In the input stage of a mains converter, a diode bridge ties the high-voltage bus to the idle line and passes surges. It stands upright on the board against its own small heat sink. Heights are from the board's top face.

- Supply: up to 265 V mains, with a 425 V bus. The line current is up to 16 A.
- Board: 1.6 mm thick, with four 1.55 mm holes in line at 5.08 mm pitch.
- Heat sink: a flat face, 22 mm wide, from 3 mm up to beyond 25 mm, with an M3 thread 14.8 mm up in the middle. The sink is bare metal and must not become live.
- A coil stands 4.75 mm from the sink's face. The fixing screw's head takes 0.8 mm of that.
- The hole line is 1.75 mm from the sink's face.
- Cooling air is at up to 45 °C at the module's inlet.
- 20,000 a year.

The gap to the coil decides the package. Once the screw's head is taken off, 3.95 mm is left, and a GBU bridge is 3.5 mm thick. It is a catalogue part with an insulated back, so it can be screwed straight to the bare sink.

I specify 800 V and 25 A, which leaves room above the 425 V bus and the 16 A line current. At a loss of 9 W it does need the sink.

The body is 22 mm wide and 18.5 mm high, and stands 2 mm above the board. A 3.6 mm hole at 14.8 mm lets one M3 screw press it against the sink.

Its four leads are in line at 5.08 mm pitch and 1.3 mm across. They stand out 1.1 mm below the board for soldering.

CAD program (CadQuery, mm):

```python
"""Bridge rectifier."""

import cadquery as cq

PCB_T = 1.6
GBU_T, GBU_L, GBU_H, GBU_HOLE_Z = 3.5, 22, 18.5, 14.8  # the input bridge, an insulated GBU package
PITCH = 2.54
LEAD_D = 1.3  # GBU
LEAD_OUT = 1.1

length = PCB_T + LEAD_OUT
top = 3

leads = (
    cq.Workplane("XY", origin=(0, 0, -length))
    .rarray(1, 2 * PITCH, 1, 4)
    .circle(LEAD_D / 2)
    .extrude(length + top)
)

rectifier = (
    cq.Workplane("XY", origin=(0, 0, 2))
    .box(GBU_T, GBU_L, GBU_H, centered=(True, True, False))
    .faces(">X")
    .workplane(origin=(0, 0, GBU_HOLE_Z))
    .hole(2 * 1.8)
    .union(leads)
)

result = rectifier
```
